The piano that our robot plays must not creep out of line with the robot's fingers. Tie each front leg to the platform with a small bracket on the leg's inner side, where visitors hardly see it.

Datum: the corner where the leg's face meets the platform. The leg ends in a wooden foot block, 76 wide and 14 high; above that the leg steps back. It gets two pilot holes for 3.9 mm tapping screws, 9 mm above the platform, 30 apart. The integrator supplies 5 mm screws for the platform, which is wood or sheet on a frame.

Someone may shove the piano with 200 N along the keyboard. Take it that one bracket gets all of it, pulling the leg straight away from the bracket. The piano weighs 70 kg and stays put for years, indoors. Twenty brackets a year.

Standard aluminium angle does this with a saw and a drill. I use 30 x 20 x 2, cut 60 long, with the 30 side on the platform.

The pull acts 9 mm up, about 8 mm above the middle of the lower flange. So 200 N bends the 60 x 2 section with 1.6 N m, which gives 40 MPa. That is well within 6061-T6, and a thicker angle would gain nothing.

Two 4.5 mm holes at height 9 match the pilots in the foot block. Two 5.5 mm holes for the platform's screws lie 19 mm out from the leg, in line with the upper pair. At that distance their heads stay clear of the leg screws' heads, and 8 mm of flange remains beyond them. The holes' play is no help in lining up the keys: along the keyboard it is only 0.25 mm each way. So line the piano up first, screw the bracket to the leg, and only then mark and drill the platform through the 5.5 mm holes.

The part in CadQuery (millimetres):

```python
"""Floor bracket."""

import cadquery as cq

BRACKET, BRACKET_L, BRACKET_PITCH, BRACKET_SCREW_Z, BRACKET_ANCHOR = (30, 20, 2), 60, 30, 9, 19  # angle that ties a front leg to the floor
CLEARANCE = {3: 3.4, 4: 4.5, 5: 5.5, 8: 9}
SIDES = (-1, 1)  # either side of the middle of the angle's length, along z

out, high, wall = BRACKET

screws = (
    cq.Workplane("YZ")
    .pushPoints([(BRACKET_SCREW_Z, k * BRACKET_PITCH / 2) for k in SIDES])
    .circle(CLEARANCE[4] / 2)
    .extrude(wall)
)
anchors = (
    cq.Workplane("XZ")
    .pushPoints([(BRACKET_ANCHOR, k * BRACKET_PITCH / 2) for k in SIDES])
    .circle(CLEARANCE[5] / 2)
    .extrude(-wall)
)

bracket = (
    cq.Workplane("XY")
    .polyline([(0, 0), (out, 0), (out, wall), (wall, wall), (wall, high), (0, high)])
    .close()
    .extrude(BRACKET_L / 2, both=True)
    .cut(screws)
    .cut(anchors)
)

result = bracket
```
